The upper end of a wheel's spring unit needs a fitting that hangs on an 8 mm pin and takes the spring, the damper rod and a rubber stop. All distances are along the unit, down from the pin's axis. On the pin there is 18.1 mm of room between a bracket cheek and a clip, and a plain bush, 10 mm outside and 15 mm long, is supplied. Toward the spring the cheek reaches 10.1 mm from the pin's axis, and the clip 7 mm. The coil spring, 22 mm outside and 16.4 mm inside, ends at 16.5 mm. The rod's shoulder and a 14 mm rubber stop both bear at 27.5 mm; from that shoulder an M5 stud rises 8 mm. Up to 280 N passes in push or pull, and the unit rocks slightly in damp air. 1,200 per year.

Everything but the eye is round about one axis, so this is a turned part in 6061-T6, with two flats milled afterwards.

The outside is 22 mm, the same as the spring, so the coil has a full shoulder to push on. Below the shoulder a 15.5 mm spigot enters the coil with about 0.45 mm of room all round and keeps it central. The spigot's end is the flat face for the rod's shoulder and the rubber stop.

The M5 thread is 10 mm deep for the 8 mm stud, so the rod tightens on its shoulder before the stud can bottom.

The flats leave the eye 17.6 mm wide, which gives 0.5 mm of play in the 18.1 mm space. They end 12.5 mm below the pin's axis, so the 22 mm shoulder clears the cheek's edge by 2.4 mm. A wide eye also takes the full 15 mm bush: 280 N on 8 × 15 mm is only 2.3 MPa. The bush seat is reamed, with a lead-in on both sides, and the top is rounded for rocking. Powder coating keeps off the damp. The bush seat, the thread and the spigot's end are masked, as the rod would work loose on a soft coat; about 0.07 mm on each flat leaves some 0.36 mm of the play.

CAD program (CadQuery, mm):

```python
"""Shock top. z runs up the unit from the axis of its lower eye; the pin's axis lies along x at z = SHOCK_L, 112.54."""

import math
import cadquery as cq

WHEELBASE = 452
TYRE_D = 165
AXLE_Y, AXLE_Z = WHEELBASE / 2, TYRE_D / 2
BUSH_D = 10
LEAD_IN = 0.4
EYE_Y = 10
EYE_Z = 11
TOP_Y = 144
TOP_Z = 180
SPRING_D = 22
SPRING_TO = 96
SPIGOT_D = 15.5
TOP_FROM = 85
TOP_W = 17.6
TOP_NECK = 100
STUD_L = 8
PITCH = {3: 0.5, 4: 0.7, 5: 0.8, 6: 1}

EYE_AT = (AXLE_Y - EYE_Y, AXLE_Z + EYE_Z)
SHOCK_L = math.dist(EYE_AT, (TOP_Y, TOP_Z))


def tap(d, depth):
    """Blind coarse threads, drilled three pitches deeper."""
    base = cq.Workplane("XY", origin=(0, 0, TOP_FROM))
    drilled = base.circle((d - PITCH[d]) / 2).extrude(depth + 3 * PITCH[d])
    return drilled.union(base.circle(d / 2).extrude(depth))


def flats(width, low, high):
    return (
        cq.Workplane("XY", origin=(0, 0, low))
        .pushPoints([(s * (width / 2 + 5), 0) for s in (-1, 1)])
        .box(10, 30, high - low, centered=(True, True, False))
    )


TOP_END, TOP_ROUND = SHOCK_L + 9, 6
TOP_OUTSIDE = [(SPIGOT_D / 2 - 1, TOP_FROM), (SPIGOT_D / 2, TOP_FROM + 1), (SPIGOT_D / 2, SPRING_TO), (SPRING_D / 2, SPRING_TO)]

top = (
    cq.Workplane("XZ")
    .polyline([(0, TOP_FROM)] + TOP_OUTSIDE)
    .lineTo(SPRING_D / 2, TOP_END - TOP_ROUND)
    .tangentArcPoint((SPRING_D / 2 - TOP_ROUND, TOP_END), relative=False)
    .lineTo(0, TOP_END)
    .close()
    .revolve(360, (0, 0), (0, 1))
    .cut(flats(TOP_W, TOP_NECK, TOP_END))
)

bore = cq.Workplane("YZ").center(0, SHOCK_L).circle(BUSH_D / 2).extrude(TOP_W / 2, both=True)
top = top.cut(bore).faces("|X").edges("%CIRCLE").chamfer(LEAD_IN)
top = top.cut(tap(5, STUD_L + 2))

result = top
```
